Behind the last pressure-tight piece of an underwater vehicle, a fairing must carry the hull's line, an arc of 970 mm radius, down to the propeller. Measured aft from the housing's butt face, where the hull is 103 mm across, the housing offers an 88 mm pilot for the first 10 mm, then a 34 mm snout that ends at 86 mm; a 10 mm shaft runs on through the centre to a propeller hub, 22 mm across, that begins at 109 mm. Two oil screws, at the top and bottom of the snout and 62 mm aft, stand 1.4 mm proud of it. Four fins, at the top, bottom and sides, reach 19 mm aft of the butt face, 1.2 mm outside the hull's line. The space inside may flood, must let its air out and sees sea water down to 305 m; the fairing has to come off for access to the shaft seals, and 60 are made a year.

Since the inside floods, the sea presses equally on both faces and the cone carries only water flow and knocks. Acetal suits that: it cannot corrode beside the aluminium housing and turns cleanly from bar.

An 88.3 mm socket centres the cone on the pilot and a 34.3 mm bore steadies it on the snout, each with 0.15 mm of radial play. Between them the inside tapers, which saves weight and leaves a flooded chamber. Two 3 mm holes, top and bottom, 14 mm from the butt face, let air out and water drain.

The aft end stops 1 mm short of the propeller hub and matches its diameter. The shaft passes through a 12 mm hole without touching. Two M3 screws enter the snout from the sides, 80 mm aft, with their heads sunk into the surface. Once the propeller, its drive pin and the four fins are off, removing these screws frees the cone. With the fins on, its front edge would strike them after 4 mm.

CAD program (CadQuery, mm):

```python
"""End cone. Free-flooding fairing over the seal snout.

The part's x runs forward from the cone's aft end, so the housing's butt face lies at x = 108; z is up and starboard is -y.
The X constants below count forward from the propeller's aft end, which puts the butt face at 133.
"""

import math
import cadquery as cq

HULL_R = 95
X_CONE = 25
X_HOUSING = 133
X_NAV = 420
OGIVE_R = 970  # one arc from the navigation hull to the propeller
LEAD = 0.5  # lead-in chamfer of bores and pilots
CLEAR = {3: 3.4, 4: 4.5, 5: 5.5, 6: 6.6}
CONE_SCREW_X, CONE_SEAT_R = 53, 19
SHAFT_D = 10
SNOUT_X, SNOUT_R, PILOT_X, PILOT_R, CONE_PLAY, CONE_FLARE_X, CONE_VENT_X = 47, 17, 123, 44, 0.15, 60, 119

SIDES = (-1, 1)


def tail_r(x):
    return HULL_R - OGIVE_R + math.sqrt(OGIVE_R**2 - (X_NAV - x) ** 2)


bore_r, socket_r = SNOUT_R + CONE_PLAY, PILOT_R + CONE_PLAY
x_mid = (X_CONE + X_HOUSING) / 2

cone = (
    cq.Workplane("XY", origin=(-X_CONE, 0, 0))
    .moveTo(X_CONE, tail_r(X_CONE))
    .threePointArc((x_mid, tail_r(x_mid)), (X_HOUSING, tail_r(X_HOUSING)))
    .lineTo(X_HOUSING, socket_r + LEAD)
    .lineTo(X_HOUSING - LEAD, socket_r)
    .lineTo(PILOT_X - 1, socket_r)
    .lineTo(PILOT_X - 1, PILOT_R - 3)
    .lineTo(CONE_FLARE_X, bore_r)
    .lineTo(SNOUT_X - 1, bore_r)
    .lineTo(SNOUT_X - 1, SHAFT_D / 2 + 1)
    .lineTo(X_CONE, SHAFT_D / 2 + 1)
    .close()
    .revolve(360, (0, 0, 0), (1, 0, 0))
)

# Screw holes to port and starboard, with flat seats for the heads
screw_plane = cq.Workplane("XZ", origin=(CONE_SCREW_X - X_CONE, 0, 0))
for side in SIDES:
    cone = cone.cut(screw_plane.workplane(offset=side * CONE_SEAT_R).circle(6 / 2).extrude(side * PILOT_R))
cone = cone.cut(screw_plane.circle(CLEAR[3] / 2).extrude(PILOT_R, both=True))

# Vents at top and bottom
cone = cone.cut(cq.Workplane("XY", origin=(CONE_VENT_X - X_CONE, 0, 0)).circle(3 / 2).extrude(HULL_R, both=True))

result = cone
```
